A crank swings the leg of a walking toy by the inner half of its thigh. Sizes are in mm: (back, up) from the hip rod's axis, depth from the seam toward the gearbox.

- Hip rod 4.0. The gearbox's face is 11.0 deep, and ends 4 below the rod's axis.
- Crank: centre at (0, 24), radius 2.5. Its 4.0 pin spans 3.3 to 6.6 deep, and pushes sideways with 30 N. The crank's disc starts at 6.6.
- A retaining clip, 7 across and 0.6 thick, sits on the rod from 0.2 to 0.8 deep. It is pushed on from above, after the leg is hung.
- A second rod, 4.0, crosses at (12, 0), and shifts 1.25 up and down as the leg swings. A link's eye on it ends 1.1 deep.
- Screws 2.3 × 6, driven from this side, at (−1, −10) and (−1, −29.5). Each holds in a post of the outer half, whose tip, 4.4 across, reaches 1.0 deep.
- Shin pegs 2.95 at (−2, −40.5) and (7, −43.5).
- The body starts 9.5 up, and leaves a gap there from 1.6 to 7.4 deep.
- 100,000 a year.

Thigh and lever are one moulding, so no joint between them can work loose. The ABS lever is 3.2 thick and lies from 3.2 to 6.4 deep, which leaves 0.2 to the crank's disc. Its slot is 4.2 wide and gives the pin 2.8 each way from the middle, for a throw of 2.5.

With the pin at its highest, 30 N acts 18.6 above the lever's root: 558 N·mm on a section of 3.2 × 11.3 is 8 MPa, which ABS carries for long. The flanks beside the slot are only 3 wide and need a life test. Two ribs run from the lever down to the hub.

- The hub's 4.1 bore ends 10.8 deep, 0.2 off the gearbox, and so spaces the leg. Slid in by that 0.2, the leg also brings the lever against the crank's disc, so their faces need grease.
- A slit in the top, 1.0 deep on this side, lets the clip in from above.
- The second rod passes through an upright slot, 4.5 wide.
- The screws sit in sunk wells, and 3.1 holes take the shin's pegs.

CAD program (FreeCAD, mm):

```python
"""Right thigh inner. u runs back, v up, and h from the seam toward the gearbox; the hip rod's axis stands at u = -8, v = 100."""

import math
import FreeCAD as App
import Part
from FreeCAD import Vector

WALL = 1.5
DRAFT = 1.5  # degrees on skins
PIN_DRAFT = 0.7
SHUT_OFF = 3  # degrees on open ends and windows, where steel shuts on steel
SLOPE = math.tan(math.radians(DRAFT))
CLEAR_D = 2.6
HEAD_ROOM_D = 4.8
POST_D, WELL_D = 4.5, 7.0
REGISTER, REGISTER_PLAY = 1.0, 0.2
SEAT = 2.3  # from the parting face to the screw's head
LEAD_IN = 0.3
LEG_X, FOOT_X = 19, 21
THIGH = ((48, -15.4, 6, 7.6), (62, -15.8, 6.6, 8), (71, -16.2, 7.6, 8.7), (79, -16.6, 9.4, 9.6), (87, -17, 11, 10.2), (95, -18, 11.4, 10.5),
         (101, -16.8, 11, 10.3), (105, -14.3, 9.6, 8.8), (107.5, -11, 5.5, 6))  # v, front, rear, h
THIGH_FULL = 3
THIGH_GUARD = ((-19, 85), (-13, 85.5), (-7.5, 75), (-13, 72), (-18, 78))
THIGH_STRAKE = ((-10.5, 87), (-5.5, 87), (-4.8, 75), (-7, 75))
THIGH_RIBS = (74.5, 77.2)
KNEE_AT = (-9, 70.5)
KNEE_CAP = ((0, 5), (5.6, 5), (5.5, 10.4), (4.6, 11.6), (2.2, 12.2), (1.8, 11.8), (1.3, 11.8), (1, 12.4), (0, 12.5))
HIP_Y = -8
HIP_Z = 100
LINK_SPAN = 12
ROD_D = 4
ROD_RUN_D = 4.1
CLIP_D = 7
CLIP_THICK = 0.6
CLIP_PLAY = 0.2
LEVER_H, LEVER_THICK, LEVER_WIDE, SLOT_PLAY = 3.2, 3.2, (12, 10.2), 0.2
LEVER_RIB = ((5.6, 109), (2.2, 99))  # from under each edge of the lever down to the hub
THIGH_SCREWS = (KNEE_AT, (-9, 90))
THIGH_END = 52
THIGH_PEGS, THIGH_PEG_D = ((-10, 59.5), (-1, 56.5)), 3
EYE_LONG = 6.2
EYE_PLAY = 0.2
CRANK_ABOVE_HIP, CRANK_R, CRANK_PIN_D = 24, 2.5, 4
CASE_HALF = 8
HIP, LINK_TOP = (HIP_Y, HIP_Z), (HIP_Y + LINK_SPAN, HIP_Z)
CRANK = (HIP_Y, HIP_Z + CRANK_ABOVE_HIP)
UP = Vector(0, 0, 1)


def running_sum(steps):
    run = [0]
    for step in steps:
        run.append(run[-1] + step)
    return run


def even(rows, count):
    """Rows at even steps, on curves that pass through the given ones and never overshoot them."""
    steps = [math.hypot(b[0] - a[0], max(abs(v - u) for u, v in zip(a[1:4], b[1:4]))) for a, b in zip(rows, rows[1:])]
    rates = [[(v - u) / h for u, v in zip(a, b)] for a, b, h in zip(rows, rows[1:], steps)]
    slopes = [rates[0], *([2 * p * q / (p + q) if p * q > 0 else 0 for p, q in zip(a, b)] for a, b in zip(rates, rates[1:])), rates[-1]]
    run, out = running_sum(steps), []
    for s in (i * run[-1] / (count - 1) for i in range(count)):
        k = min(sum(r <= s for r in run), len(steps)) - 1
        t, h = (s - run[k]) / steps[k], steps[k]
        out.append([(1 + 2 * t) * (1 - t) ** 2 * a + t * (1 - t) ** 2 * h * p + t * t * (3 - 2 * t) * b + t * t * (t - 1) * h * q
                    for a, b, p, q in zip(rows[k], rows[k + 1], slopes[k], slopes[k + 1])])
    return out


def spline(points, start, end):
    """A smooth cubic through the points, one unit of parameter apart, with the given derivatives at its ends."""
    last = len(points) - 1
    factors, rests = [0], [start]
    for i in range(1, last):
        pivot = 4 - factors[-1]
        rests.append(((points[i + 1] - points[i - 1]) * 3 - rests[-1]) * (1 / pivot))
        factors.append(1 / pivot)
    slopes = [end]
    for factor, rest in zip(factors[::-1], rests[::-1]):
        slopes.append(rest - slopes[-1] * factor)
    slopes = slopes[::-1]
    poles = [points[0], points[0] + start * (1 / 3)]
    for i in range(1, last):
        poles.append(points[i] * 2 + slopes[i] * (2 / 3) - points[i + 1] + slopes[i + 1] * (1 / 3))
    poles += [points[-1] - end * (1 / 3), points[-1]]
    curve = Part.BSplineCurve()
    curve.buildFromPolesMultsKnots(poles, [4] + [1] * (last - 1) + [4], [float(i) for i in range(last + 1)], False, 3)
    return curve.toShape()


def arch(v, u0, u1, high, n, foot, lean):
    """A section at v: half a superellipse from u0 to u1 that starts at h = -foot. It has draft at both sides, and leans along v."""
    half, turns = (u1 - u0) / 2, [k * math.pi / 200 for k in range(201)]
    rise = [0, *(math.sin(t) ** (2 / n) * (high + foot) for t in turns[1:-1]), 0]
    fine = [Vector(u0 + half + (half - SLOPE * (h - foot)) * math.copysign(abs(math.cos(t)) ** (2 / n), math.cos(t)),
                   v + lean * (h - foot), h - foot)
            for t, h in zip(turns, rise)]
    run = running_sum((b - a).Length for a, b in zip(fine, fine[1:]))
    points = [fine[0]]
    for k in range(1, 12):
        s = run[-1] * k / 12
        i = sum(r <= s for r in run) - 1
        points.append(fine[i] + (fine[i + 1] - fine[i]) * ((s - run[i]) / (run[i + 1] - run[i])))
    points.append(fine[-1])
    start, end = [Vector(-SLOPE, way * lean, way).normalize() * (run[-1] / 12) for way in (1, -1)]
    return Part.Wire([spline(points, start, end), Part.makeLine(fine[-1], fine[0])])


def hill(rows, wall=0.0):
    """A smooth half body through rows (v, u0, u1, h, n), reaching just past the parting face; n is 2 for an ellipse and 5 for a full section.
    With wall: the room inside it, or with a negative wall the body grown by so much."""
    fine, (v0, v1) = even(rows, 400), (rows[0][0] + max(wall, 0), rows[-1][0] - max(wall, 0))
    if wall:
        def moved(row):
            near = [(r, math.copysign(math.sqrt(wall ** 2 - (r[0] - row[0]) ** 2), wall)) for r in fine if abs(r[0] - row[0]) <= abs(wall)]
            inner, outer = (min, max)[::1 if wall > 0 else -1]
            return row[0], outer(r[1] + w for r, w in near), inner(r[2] - w for r, w in near), inner(r[3] - w for r, w in near), row[4]
        inside = [r for r in fine if v0 + 0.3 < r[0] < v1 - 0.3]
        shifted = [moved(r) for r in [(v0, *inside[0][1:]), *inside[::8], (v1, *inside[-1][1:])]]
        fine = [r for r in shifted if r[2] - r[1] > 1 and r[3] > 0.5]
    sections = [arch(*r, 0.5 + wall / 3, SLOPE * (v0 + v1 - 2 * r[0]) / (v1 - v0)) for r in even(fine, 18)]
    return Part.makeLoft(sections, True, False, False, 8)


def frustum(near, far):
    """The solid between two outlines with parallel sides."""
    return Part.makeLoft([Part.makePolygon([*ring, ring[0]]) for ring in (near, far)], True, True)


def prism(outline, h0, h1, draft=PIN_DRAFT):
    """The convex outline, given by its corners, drawn from h0 to h1. It narrows toward h1, or widens with a negative draft."""
    inset = abs(h1 - h0) * math.tan(math.radians(draft))
    near, far = [Vector(u, v, h0) for u, v in outline], []
    for k, corner in enumerate(near):
        p = (near[k - 1] - corner).normalize()
        q = (near[(k + 1) % len(near)] - corner).normalize()
        far.append(corner + (p + q) * (inset / p.cross(q).Length) + Vector(0, 0, h1 - h0))
    return frustum(near, far)


def slab(u0, u1, v0, v1, h0, h1, draft=PIN_DRAFT):
    return prism([(u0, v0), (u1, v0), (u1, v1), (u0, v1)], h0, h1, draft)


def peg(at, d, h0, h1, draft=PIN_DRAFT):
    """A round peg or bore of diameter d at h0. It narrows toward h1, or widens with a negative draft."""
    base, way, long = Vector(*at, h0), Vector(0, 0, math.copysign(1, h1 - h0)), abs(h1 - h0)
    if not draft:
        return Part.makeCylinder(d / 2, long, base, way)
    return Part.makeCone(d / 2, d / 2 - long * math.tan(math.radians(draft)), long, base, way)


def turned(profile, at=(0, 0)):
    """The profile (radius, h), turned about the pull."""
    points = [Vector(r, 0, h) for r, h in profile]
    face = Part.Face(Part.makePolygon([*points, points[0]]))
    return face.revolve(Vector(0, 0, 0), UP, 360).translated(Vector(*at, 0))


def funnel(at, d, h, deep):
    """A lead-in of 45 degrees at the mouth h of a bore that goes on toward h + deep."""
    past = math.copysign(0.1, deep)
    return peg(at, d + 2 * abs(deep + past), h - past, h + deep + past, 45)


def panel(outline, rows, proud, h0=0.3):
    """A raised panel that follows the body through rows."""
    return prism(outline, h0, max(r[3] for r in rows) + proud + 1, DRAFT / 2).common(hill(rows, -proud)).Solids[0]


def oval(a, b, d, h0, h1, draft):
    """A slot from a to b, d wide at h0, drawn up to h1. It narrows toward h1, or widens with a negative draft."""
    r0 = d / 2
    r1 = r0 - (h1 - h0) * math.tan(math.radians(draft))
    turn = math.degrees(math.atan2(b[1] - a[1], b[0] - a[0]))
    ends = [Part.makeCone(r0, r1, h1 - h0, Vector(*at, h0), UP, 180).rotated(Vector(*at, h0), UP, turn + quarter)
            for at, quarter in ((a, 90), (b, -90))]
    n = Vector(b[1] - a[1], a[0] - b[0], 0).normalize()
    near, far = [[Vector(*a, h) + n * r, Vector(*b, h) + n * r, Vector(*b, h) - n * r, Vector(*a, h) - n * r]
                 for r, h in ((r0, h0), (r1, h1))]
    return frustum(near, far).fuse(ends)


def wells(places):
    return [peg(at, WELL_D, -REGISTER - 1, 35, -PIN_DRAFT) for at in places]


def head_rooms(places):
    return [peg(at, HEAD_ROOM_D, SEAT, 35, -PIN_DRAFT) for at in places]


def screw_holes(places):
    """The registers and clearance holes of the wells."""
    return [*(peg(at, POST_D - 0.1 + REGISTER_PLAY, REGISTER, -1, -3) for at in places),
            *(peg(at, CLEAR_D, 0, SEAT + 0.5, 0) for at in places)]


def running_bore(at, d, top):
    """A bore that is straight for its last 3 mm under top, and opens with draft toward the parting face."""
    return turned([(0, -1), (d / 2 + (top - 2) * SLOPE / 2, -1), (d / 2, top - 3), (d / 2, top + 1), (0, top + 1)], at)


def thigh_rows():
    return tuple((*row, THIGH_FULL) for row in THIGH)


def thigh_relief():
    rows = thigh_rows()
    ribs = [panel([(1, v - 0.7), (14, v - 0.7), (14, v + 0.7), (1, v + 0.7)], rows, 0.5, -0.2) for v in THIGH_RIBS]
    return [panel(THIGH_GUARD, rows, 0.5, -0.2), panel(THIGH_STRAKE, rows, 0.5), *ribs, turned(KNEE_CAP, KNEE_AT)]


def thigh_openings():
    return [slab(-30, 30, 30, THIGH_END, -1, 20, -SHUT_OFF), *(peg(at, THIGH_PEG_D + 0.1, 4, 20, 0) for at in THIGH_PEGS),
            *head_rooms(THIGH_SCREWS), rod_slot(0.5, -1, 20)]


def clip_way():
    """The clip's room between the hubs, and the slit in the thigh's top through which it is pushed on."""
    return oval(HIP, (HIP_Y, THIGH[-1][0] + 1), CLIP_D + 0.6, -1, CLIP_THICK + 2 * CLIP_PLAY, SHUT_OFF)


def rod_slot(grow, h0, h1):
    """The rear rod's way through the swinging thigh."""
    low, high = [(LINK_TOP[0], HIP_Z + s * LINK_SPAN * CRANK_R / CRANK_ABOVE_HIP) for s in (-1, 1)]
    return oval(low, high, ROD_D + grow, h0, h1, -PIN_DRAFT)


def thigh_crown():
    """The root of the lever, under the waist."""
    return slab(HIP_Y - LEVER_WIDE[0] / 2, HIP_Y + LEVER_WIDE[0] / 2, HIP_Z, THIGH[-1][0] + 0.4, -0.4, LEVER_H + LEVER_THICK + 0.4, DRAFT)


def lever_outline():
    root, top = THIGH[-1][0] - 1, CRANK[1] + CRANK_R
    flanks = [Vector(HIP_Y + s * wide / 2, v, LEVER_H)
              for s, wide, v in ((-1, LEVER_WIDE[1], top), (-1, LEVER_WIDE[0] - 0.6, root), (1, LEVER_WIDE[0] - 0.6, root),
                                 (1, LEVER_WIDE[1], top))]
    arc = Part.Arc(flanks[-1], Vector(HIP_Y, top + LEVER_WIDE[1] / 2, LEVER_H), flanks[0]).toShape()
    return Part.Face(Part.Wire([*Part.makePolygon(flanks).Edges, arc]))


def crank_slot():
    r, low, high = (CRANK_PIN_D + SLOT_PLAY) / 2, CRANK[1] - CRANK_R - 0.3, CRANK[1] + CRANK_R + 0.3
    a, b = Vector(CRANK[0] - r, low, LEVER_H), Vector(CRANK[0] + r, low, LEVER_H)
    c, d = Vector(CRANK[0] + r, high, LEVER_H), Vector(CRANK[0] - r, high, LEVER_H)
    return Part.Face(Part.Wire([Part.Arc(a, Vector(CRANK[0], low - r, LEVER_H), b).toShape(), Part.makeLine(b, c),
                                Part.Arc(c, Vector(CRANK[0], high + r, LEVER_H), d).toShape(), Part.makeLine(d, a)]))


def make_lever():
    thick = Vector(0, 0, LEVER_THICK)
    lever = lever_outline().extrude(thick).cut(crank_slot().extrude(thick)).Solids[0]
    rim = [e for e in lever.Edges if e.BoundBox.ZMin > LEVER_H + LEVER_THICK - 0.01
           and e.BoundBox.XMin > HIP_Y - CRANK_PIN_D and e.BoundBox.XMax < HIP_Y + CRANK_PIN_D]
    return lever.makeChamfer(LEAD_IN, rim)


def make_right_thigh_inner():
    hub_top = LEG_X - CASE_HALF - 0.2
    shell = hill(thigh_rows()).fuse([*thigh_relief(), thigh_crown(), peg(HIP, ROD_RUN_D + 3.4, 5, hub_top, 3)]).removeSplitter()
    # screw wells, the hip's hub with two ribs up to the lever, and the guide round the rear rod
    ribs = [oval(*((HIP_Y + s * u, v) for u, v in LEVER_RIB), 2, -2, 30, -PIN_DRAFT) for s in (-1, 1)]
    keep = [*wells(THIGH_SCREWS), peg(HIP, ROD_RUN_D + 2.6, -2, 30, -PIN_DRAFT), *ribs,
            rod_slot(2.8, EYE_LONG / 2 - FOOT_X + LEG_X + EYE_PLAY, 30)]
    shell = shell.cut(hill(thigh_rows(), WALL).cut(keep))
    shell = shell.cut(Part.makeBox(600, 600, 20, Vector(-300, -300, -20))).removeSplitter()
    # the slotted lever that the crank swings
    shell = shell.fuse(make_lever()).removeSplitter()
    shell = shell.fuse(slab(HIP_Y - LEVER_WIDE[0] / 2 + 0.5, HIP_Y + LEVER_WIDE[0] / 2 - 0.5,
                            THIGH[-1][0] - 0.6, THIGH[-1][0] + 0.55, LEVER_H + 0.5, 0)).removeSplitter()
    shell = shell.cut([*thigh_openings(), running_bore(HIP, ROD_RUN_D, hub_top), clip_way()])
    shell = shell.cut(funnel(HIP, ROD_RUN_D, hub_top, -LEAD_IN))
    return shell.cut(screw_holes(THIGH_SCREWS)).removeSplitter()


result = make_right_thigh_inner()
Part.show(result)
```
